- Forms the visible ceiling of an incubator chamber and keeps the blower's return air above it.
- Datum: the chamber's centre in plan; x across, y to the back.
- Two side ducts stand 787 mm apart. Each has a horizontal lip reaching inward to x ±372.5, and this part lies against the undersides.
- The lips have fixing points at x ±383, y ±90 and ±270.
- Front frame and back wall are 666 mm apart.
- A power cable passes at x 290, y 277, in a snap bushing for a 22 mm hole.
- Free height above: 60 mm.
- Load: its own weight and slight air pressure.
- Saturated air to 60 °C; wiped with ethanol, and removable from inside.
- One per cabinet, so 400 a year.

Condensate and ethanol call for 304, and 1 mm sheet keeps the part near 4.3 kg, which one person can hold up while driving screws.

A flat sheet of that thickness would sag between the side ducts. I fold the front and back edges up to 13 mm, which raises the section's second moment from about 55 to 1,300 mm⁴. The flanges point away from the chamber, so the face to be wiped is smooth.

The flanges are 741 mm long and fit between the lips with 2 mm to spare at each end. The flat sheet goes on to 783 mm and lies under the lips, with eight 5 mm holes for 4.2 mm screws. At 664 mm deep it has 1 mm of play front and back.

The cable's 22 mm hole is cut with the outline by laser, before folding.

CAD program (OpenSCAD, mm):

```openscad
// Top duct. The origin is the middle of the cabinet's front face, at the floor:
// the chamber's centre is at y 353, and the part's underside at z 1725.

$fn = 96;

CLEAR = 5;
LINER_T = 1;
LINER_Y = [20, 687];
BACK_WALL = LINER_Y[1] - LINER_T;
MID_Y = (LINER_Y[0] + BACK_WALL) / 2;
ROOM_X = 393.5;
ROOM_Z = [201, 1725];  // 787 x 1524 clear
DUCT_X = ROOM_X + LINER_T;
DUCT_D = 664;
DUCT_LIP = 22;
DUCT_H = 13;
BUSHING_D = 22;
OUTLET_GLAND = [290, 630];  // x, y

DUCT_BUSHING = [OUTLET_GLAND];
LIP_HOLES = [for (s = [-1, 1], y = [-270, -90, 90, 270]) [s * 383, MID_Y + y]];

module holes(places, d, reach = 10) {
    for (p = places)
        translate(p) cylinder(d = d, h = 2 * reach, center = true);
}

// Upright section with its two bottom corners rounded
module trough(w, h, r) {
    hull() {
        for (s = [-1, 1])
            translate([s * (w / 2 - r), r]) circle(r);
        translate([-w / 2, r]) square([w, h - r]);
    }
}

// Bent sheet along X; the inner radius is one thickness
module fold(length, w, h, t) {
    rotate([90, 0, 90])
        linear_extrude(length, center = true)
            difference() {
                trough(w, h, 2 * t);
                translate([0, t]) trough(w - 2 * t, h, t);
            }
}

module sheet() {
    width = 2 * ROOM_X - 4;
    depth = DUCT_D - 4 * LINER_T;
    translate([-width / 2, MID_Y - depth / 2, 0])
        cube([width, depth, LINER_T]);
    translate([0, MID_Y, 0])
        fold(2 * (DUCT_X - DUCT_LIP) - 4, DUCT_D, DUCT_H, LINER_T);
}

translate([0, 0, ROOM_Z[1]])
    difference() {
        sheet();
        holes(LIP_HOLES, CLEAR);
        holes(DUCT_BUSHING, BUSHING_D);
    }
```
